Background: a 200 g pocket tool hangs from a trouser pocket by this piece, on the back wall of one handle. Datum: the handle's rear post, at the wall's outer face; "ahead" is toward the handle's front.

- Post Ø4.97, with a head Ø7.8 × 2 mm that clamps the piece to the wall.
- One post cannot stop it from turning. The 1 mm wall has a notch 3.1 mm wide, from 3.9 mm behind the post to the handle's end. Inside the wall, a ring of 4.5 mm radius, 1.5 mm thick, surrounds the post; a blade turns on top of the ring and passes over the notch.
- The flat of the wall reaches 4.7 mm to one side of the post. On the other side a finger notch comes within 5 mm.
- The wall is free for 80 mm ahead of the post.
- Holds a hem up to 2.5 mm thick, and lets it slide in without catching.
- Sweat and rain; 300,000 a year.

The clip is a single strip of 420 stainless, 0.8 mm thick, blanked and bent with its bends across the grain, then hardened to 46 HRC and polished. At 9 mm wide it stays on the flat of the wall, between the bend and the finger notch.

A foot with a Ø5.1 hole lies under the post's head. Behind it a 3 mm tab turns up into the wall's notch and keeps the clip from swinging; it passes outside the ring, and ends 1.1 mm inside the wall, 0.4 mm short of the blade.

Ahead of the foot the strip steps out by 3 mm, which leaves room for the hem. It comes back to touch the wall 50 mm from the post, and its end turns out again as a lead-in.

It is bent 2.5° tighter than it sits. Over 43 mm that is 1.9 mm, and at 2.9 N/mm it grips with about 5 N. A 2.5 mm hem under the crest raises this to 13 N and the foot's bend to 570 MPa.

CAD program (CadQuery, mm):

```python
"""Pocket clip, drawn as it sits on the wall; free, the strip leans 2.5° further toward the wall from the foot's bend.

The origin is on the post's axis, in the middle of the strip's thickness: 0.4 mm outside the wall's outer face.
-X points ahead, and +Z into the handle.
"""

from math import cos, radians, tan
import cadquery as cq

THROUGH = 18  # length of a cut that runs right through
TOOL_BORE = 5.1
CLIP_T = 0.8
CLIP_R = 1.2
CLIP_W = 9
CLIP_ANGLE = 25
CLIP_FOOT, CLIP_TOUCH, CLIP_DROP, KEY_X, KEY_W, KEY_H = 7, 50, 3, 5.5, 3, 2.5
KEY_START, CLIP_RAMP = KEY_X - CLIP_T / 2 - CLIP_R, CLIP_DROP / tan(radians(CLIP_ANGLE))
CLIP_L, CLIP_CREST = CLIP_TOUCH + CLIP_RAMP, (CLIP_R + CLIP_T / 2) * (1 / cos(radians(CLIP_ANGLE)) - 1)
CLIP_LINE = [(KEY_X, KEY_H), (KEY_X, 0), (-CLIP_FOOT, 0), (-CLIP_FOOT - CLIP_RAMP, -CLIP_DROP), (CLIP_RAMP - CLIP_TOUCH, -CLIP_DROP),
             (-CLIP_TOUCH, CLIP_CREST), (-CLIP_L, -CLIP_DROP)]


def beside(spot, along):
    """Point half the strip's thickness to the left of the line."""
    return (spot.x - along.y * CLIP_T / 2, spot.y + along.x * CLIP_T / 2)


def strip_side(profile, corners):
    """Draw the left side of the strip, with its bends, to the end of the line."""
    spots = [cq.Vector(x, z) for x, z in corners]
    for a, b, c in zip(spots, spots[1:], spots[2:]):
        before, after = (b - a).normalized(), (c - b).normalized()
        reach = (CLIP_R + CLIP_T / 2) * tan(before.getAngle(after) / 2)
        profile = profile.lineTo(*beside(b - before * reach, before))
        profile = profile.tangentArcPoint(beside(b + after * reach, after), relative=False)
    along = (spots[-1] - spots[-2]).normalized()
    return profile.lineTo(*beside(spots[-1], along)), beside(spots[-1], along * -1)


profile = cq.Workplane("XZ").moveTo(KEY_X + CLIP_T / 2, KEY_H)
profile, tip_corner = strip_side(profile, CLIP_LINE)
profile, _ = strip_side(profile.lineTo(*tip_corner), CLIP_LINE[::-1])
strip = profile.close().extrude(THROUGH, both=True)

clip_plan = (
    cq.Workplane("XY")
    .center((KEY_START - CLIP_L) / 2, 0)
    .rect(KEY_START + CLIP_L, CLIP_W)
    .extrude(THROUGH, both=True)
    .edges("|Z and >X")
    .fillet(2.5)
    .edges("|Z and <X")
    .fillet(2)
)
key_plan = cq.Workplane("XY").center(THROUGH / 2, 0).rect(THROUGH, KEY_W).extrude(THROUGH, both=True)
bore = cq.Workplane("XY").circle(TOOL_BORE / 2).extrude(THROUGH, both=True)

result = strip.intersect(clip_plan.union(key_plan)).cut(bore)
```
